- Foot of one leg of a motion platform: it ties the leg's hinge bracket to the welded base frame and to a concrete floor. 150 a year, indoors.
- Datum: floor level, below the hinge's middle; x points outward, y runs along the hinge axis.
- It lies between two frame tubes and is welded to both. Their inner faces are at y = ±(189.6 + 0.249x). The tubes hang 2 mm clear of the floor.
- The bracket's foot is 110 × 110 mm and 21 mm thick, held by four M10 × 35 screws on an 84 mm square.
- The site supplies M16 floor anchors; their number and places are free.
- A cable tie passes round a tube at x = 62.
- An M5 earth screw goes on the inner side, clear of the bracket.
- Load at the hinge, 48 mm up: 1.72 kN m about x, 1.47 kN along y and 3.6 kN down.

The plate must pass a tipping moment into the floor without leaning on the light frame. I put four anchor holes of 18 mm close round the bracket, on 104 × 150 mm, their edges 11 mm from its foot, so the moment has little plate to bend. At floor level it is 1.79 kN m, and 1.79 / 0.150 / 2 gives 6 kN an anchor before prying.

Mild steel S235 welds readily to the tubes. At 15 mm thick it gives each M10 screw 14 mm of thread, and it rests on the floor while the tubes stay clear.

A laser cuts the outline, whose sides follow the tubes for the welds. A notch 20 mm long and 4 mm deep in each side lets a cable tie round the tube. The threads are drilled from a template after welding, so that weld distortion doesn't shift them.

The part in build123d (millimetres):

```python
"""Corner plate."""

from math import cos, radians, sqrt, tan
from build123d import *

LEG_R = 875
LONG_SIDE, SHORT_SIDE, HEX_MITRE = 1570, 620, 30
RAIL_W = 50
SHORT_AT = (2 * LONG_SIDE + SHORT_SIDE) / (2 * sqrt(3))
MITRE_LOSS = RAIL_W * tan(radians(HEX_MITRE))
BRACE_ANGLE = 14  # a brace ends in one mitre on the short rail, its edge in the frame's corner
BRACE_COS, BRACE_TAN = cos(radians(BRACE_ANGLE)), tan(radians(BRACE_ANGLE))
BRACE_FOCUS = SHORT_AT - RAIL_W - (SHORT_SIDE / 2 - MITRE_LOSS - RAIL_W / 2 / BRACE_COS) / BRACE_TAN  # where a pair's centre lines meet
PLATE_T, PLATE_IN, PLATE_OUT = 15, -90, 100
NOTCH_X, NOTCH_L, NOTCH_DEPTH = 62, 20, 4  # lets a cable tie round the brace
PLATE_EDGE = [(x, (LEG_R + x - BRACE_FOCUS) * BRACE_TAN - RAIL_W / 2 / BRACE_COS - depth) for x, depth in (
    (PLATE_OUT, 0), (NOTCH_X + NOTCH_L / 2, 0), (NOTCH_X + NOTCH_L / 2, NOTCH_DEPTH), (NOTCH_X - NOTCH_L / 2, NOTCH_DEPTH), (NOTCH_X - NOTCH_L / 2, 0), (PLATE_IN, 0))]
PLATE_OUTLINE = [(x, -y) for x, y in PLATE_EDGE[::-1]] + PLATE_EDGE
ANCHOR_D, ANCHOR_PITCH = 18, (104, 150)  # four M16 floor anchors close round the bracket take the leg's side moment out of the plate
PLATE_EARTH = (-75, 45)
BRACKET_PITCH = 84

with BuildPart() as plate:
    with BuildSketch():
        Polygon(*PLATE_OUTLINE, align=None)
        with GridLocations(*ANCHOR_PITCH, 2, 2):
            Circle(ANCHOR_D / 2, mode=Mode.SUBTRACT)
        with GridLocations(BRACKET_PITCH, BRACKET_PITCH, 2, 2):
            Circle(10 / 2, mode=Mode.SUBTRACT)
        with Locations(PLATE_EARTH):
            Circle(5 / 2, mode=Mode.SUBTRACT)
    extrude(amount=PLATE_T)

result = plate.part
```
